- Squeezable body of a 500 mL methanol wash bottle; the hand's pressure drives the jet, and the body must spring back.
- Datum: top of the rim, depths downward, all on one axis.
- Screw closure: 38-430 thread, 37.5 mm major, 34.8 mm root, 4.23 mm pitch, two turns between 13.5 and 22 mm. Its 41.5 mm skirt reaches 23.5 mm. A 28.4 mm ring seals inside the mouth at 2 to 4 mm. A stop ring, 31.3 to 33.7 mm across, lands on the rim.
- Dip tube: 7 mm outside, foot at 175 mm. It must not touch the floor; at most 15 mL may lie below it.
- Closure and tube weigh 14 g and stand 55 mm above the rim; 235 mm overall height.
- Body under 85 mm across, 55 g at most, squeezed with under 50 N; holds 14 kPa.
- Visible level; 100 mm straight band for print; stable on a 10 degree slope.
- 200,000 a year.

The wall has to be soft, clear enough to read and safe with methanol, so the bottle is natural LDPE, extrusion blow moulded. A 74 mm cylinder with a 0.9 mm wall holds about 530 mL below the shoulder and leaves 124 mm of straight side for print.

The neck is stiffer: 1.9 mm under the thread's root. It is relieved to that root above and below the thread, so the cap can run down freely. The blow pin forms the top of the bore at 28 mm, which gives the closure's ring 0.4 mm of interference on a sized face. A bevel leads the ring in, and the flat rim outside it takes the stop.

The base is pushed up 1.5 mm and stands on a ring 56 mm across. A 54 mm channel keeps the pinch seam off the bench. The middle of the floor lies 2.3 mm below the tube's foot, and about 12 mL stays behind at nominal sizes.

The model, in build123d:

```python
"""Bottle. Heights run up from the bench at Z = 0; the brief's datum, the top of the rim, is at Z = 180."""

import math
from build123d import *

BODY_D, HEIGHT, HEEL_R = 74, 180, 9
WALL, FLOOR = 0.9, 1.2  # the wall thickens over the shoulder into the neck
PUSH_UP, PUSH_UP_D, STAND_D, BASE_R = 1.5, 28, 36, 5  # recess in the base, small enough to strip from two halves
SEAM_L, SEAM_W, SEAM_H, SEAM_DRAFT = 54, 5, 0.6, 60  # channel that keeps the pinch seam off the bench
SHOULDER_Z, SHOULDER_ANGLE, SHOULDER_R = 145.5, 15, 10
COLLAR_D, NECK_R = 36.5, 1.5
BEAD_D, BEAD_Z, BEAD_H = 43, 151.5, 3.5
THROAT_D, THROAT_Z, THROAT_H, THROAT_R = 31.5, 173, 1.2, 0.8
LIP_D, LIP_H = 34.5, 4
MOUTH_D, MOUTH_BEVEL = 28, 1.2  # the sealing bore, its bevel and the rim are formed by the blow pin
MOUTH_L, NECK_BORE, FLARE_L, NECK_BORE_R = 10, 31, 4, 4  # below the pin the neck is blown free
THREAD_D, THREAD_ROOT, PITCH, TURNS = 37.5, 34.8, 4.23, 2
THREAD_TOP, RUN_OUT = 166.5, 0.8
ROOT_R = 0.5
THREAD_FOOT = THREAD_TOP - TURNS * PITCH
SHOULDER_FOOT = SHOULDER_Z - (BODY_D - COLLAR_D) / 2 * math.tan(math.radians(SHOULDER_ANGLE))


def bottle_shape(base, corners, rim_d):
    """A solid with its recessed base at that height, turned through corners (diameter, height, blend) up to the rim."""
    corners = [(PUSH_UP_D, base + PUSH_UP, BASE_R), (STAND_D, base, BASE_R), *corners]
    floor, rim = (0, base + PUSH_UP), (rim_d / 2, HEIGHT)
    with BuildPart() as part:
        with BuildSketch(Plane.XZ):
            with BuildLine():
                FilletPolyline(floor, *[(d / 2, z) for d, z, _ in corners], rim, radius=[blend for *_, blend in corners])
                Polyline(rim, (0, HEIGHT), floor)
            make_face()
        revolve(axis=Axis.Z)
        with BuildSketch(Plane.XY.offset(base)):
            SlotOverall(SEAM_L, SEAM_W)
        extrude(amount=SEAM_H, taper=SEAM_DRAFT, mode=Mode.SUBTRACT)
    return part.part


def bottle_form():
    """Base, body, shoulder, bead, neck, throat and pouring lip, solid."""
    under, over = BEAD_Z - BEAD_H / 2, BEAD_Z + BEAD_H / 2
    return bottle_shape(0, [
        (BODY_D, 0, HEEL_R), (BODY_D, SHOULDER_FOOT, SHOULDER_R), (COLLAR_D, SHOULDER_Z, NECK_R),
        (COLLAR_D, under, ROOT_R), (BEAD_D, under, NECK_R), (BEAD_D, over, NECK_R), (THREAD_ROOT, over, NECK_R),
        (THREAD_ROOT, THREAD_FOOT - RUN_OUT, ROOT_R), (THREAD_D, THREAD_FOOT, ROOT_R),
        (THREAD_D, THREAD_TOP, ROOT_R), (THREAD_ROOT, THREAD_TOP + RUN_OUT, ROOT_R),
        (THROAT_D, THROAT_Z - THROAT_H / 2, THROAT_R), (THROAT_D, THROAT_Z + THROAT_H / 2, THROAT_R),
        (LIP_D, HEIGHT - LIP_H, NECK_R)], LIP_D)


def bottle_room():
    """The inside: thin body, thick neck with a smooth bore behind bead and thread, and the sized mouth."""
    inside, neck_wall = BODY_D - 2 * WALL, (COLLAR_D - NECK_BORE) / 2
    return bottle_shape(FLOOR, [
        (inside, FLOOR, HEEL_R - WALL), (inside, SHOULDER_FOOT - WALL, SHOULDER_R - WALL),
        (NECK_BORE, SHOULDER_Z + WALL - neck_wall, NECK_BORE_R),
        (NECK_BORE, HEIGHT - MOUTH_L - FLARE_L, NECK_BORE_R), (MOUTH_D, HEIGHT - MOUTH_L, NECK_BORE_R),
        (MOUTH_D, HEIGHT - MOUTH_BEVEL, ROOT_R)], MOUTH_D + 2 * MOUTH_BEVEL)


with BuildPart() as part:
    add(bottle_form())
    add(bottle_room(), mode=Mode.SUBTRACT)

result = part.part
```
